A gear train in a robot's hand runs in splashing oil and needs a lid.

The gear case has a flat rim, 16 mm wide, round a long opening. Its outside follows two 134 mm circles, 106 mm apart, joined by straight sides. Ten M5 threads lie in it. Taking the first centre as datum and the run to the second as 0°, four lie at radius 60 and 100°, 150°, 210° and 260°; two lie halfway along, 60 mm to each side; four lie at radius 60 round the second centre, at ±25° and ±75°.

The idler gear's pin ends 0.5 mm below the rim, and the lid must keep it in. Oil is filled through an M14 × 1.5 plug here. Pallets and hoses pass close by, so nothing may catch. We build 400 a year.

Flush screws and a good seal set the thickness. An M5 head needs 5 mm of counterbore, and the O-ring groove takes 1.55 mm from below. In 9 mm plate, 2.45 mm remains where the two overlap. In thinner plate that would soon be gone.

The lid is milled from 6061-T6 plate to the outline of the rim, 240 × 134 mm. The groove is 3 mm wide and runs 13 mm inside the edge, between the screws and the opening, so no screw hole leads into the oil. A 2 mm cord is squeezed by 23%.

The underside is otherwise flat and covers the idler's pin, which can then move only half a millimetre. The filling hole sits midway along the lid, 30 mm to one side, clear of the screws. A 4 mm radius round the outer edge lets hoses slide off.

CAD program (CadQuery, mm):

```python
"""Side cover."""

import math
import cadquery as cq

CLEAR = {3: 3.4, 4: 4.5, 5: 5.5, 6: 6.6, 8: 9, 10: 11, 12: 13.5, 16: 17.5, 24: 25}
PORT = 14
SQUEEZED = {2: 1.55, 3: 2.3}  # room of an O-ring by its cord: 23% squeeze
GROOVE_W = 3
CHEEK_D = 134
SIDE_COVER_T = 9


def polar(r, angle):
    return r * math.cos(math.radians(angle)), r * math.sin(math.radians(angle))


CHEEK_RUN = 106
CHEEK_RIM = 16
SIDE_SCREWS = [polar(60, a) for a in (100, 150, 210, 260)] + [(CHEEK_RUN / 2, s * 60) for s in (-1, 1)] + [(CHEEK_RUN + x, y) for x, y in (polar(60, a) for a in (-75, -25, 25, 75))]


def cheek(height, inset=0):
    return (
        cq.Workplane("XY", origin=(CHEEK_RUN / 2, 0, 0))
        .rect(CHEEK_RUN + CHEEK_D - 2 * inset, CHEEK_D - 2 * inset)
        .extrude(height)
        .edges("|Z")
        .fillet(CHEEK_D / 2 - inset - 0.5)
    )


SIDE_PORT, SIDE_ROUND = (CHEEK_RUN / 2, 30), 4


def make_side_cover():
    seal = CHEEK_RIM - 3  # the middle of the groove
    groove = cheek(SQUEEZED[2], seal - GROOVE_W / 2).cut(cheek(SQUEEZED[2], seal + GROOVE_W / 2))
    return (
        cheek(SIDE_COVER_T)
        .faces(">Z")
        .edges()
        .fillet(SIDE_ROUND)
        .cut(groove)
        .faces(">Z")
        .workplane(origin=(0, 0, SIDE_COVER_T))
        .pushPoints(SIDE_SCREWS)
        .cboreHole(CLEAR[5], 9.5, 5)
        .faces(">Z")
        .workplane(origin=(0, 0, SIDE_COVER_T))
        .pushPoints([SIDE_PORT])
        .hole(PORT)
    )


result = make_side_cover()
```
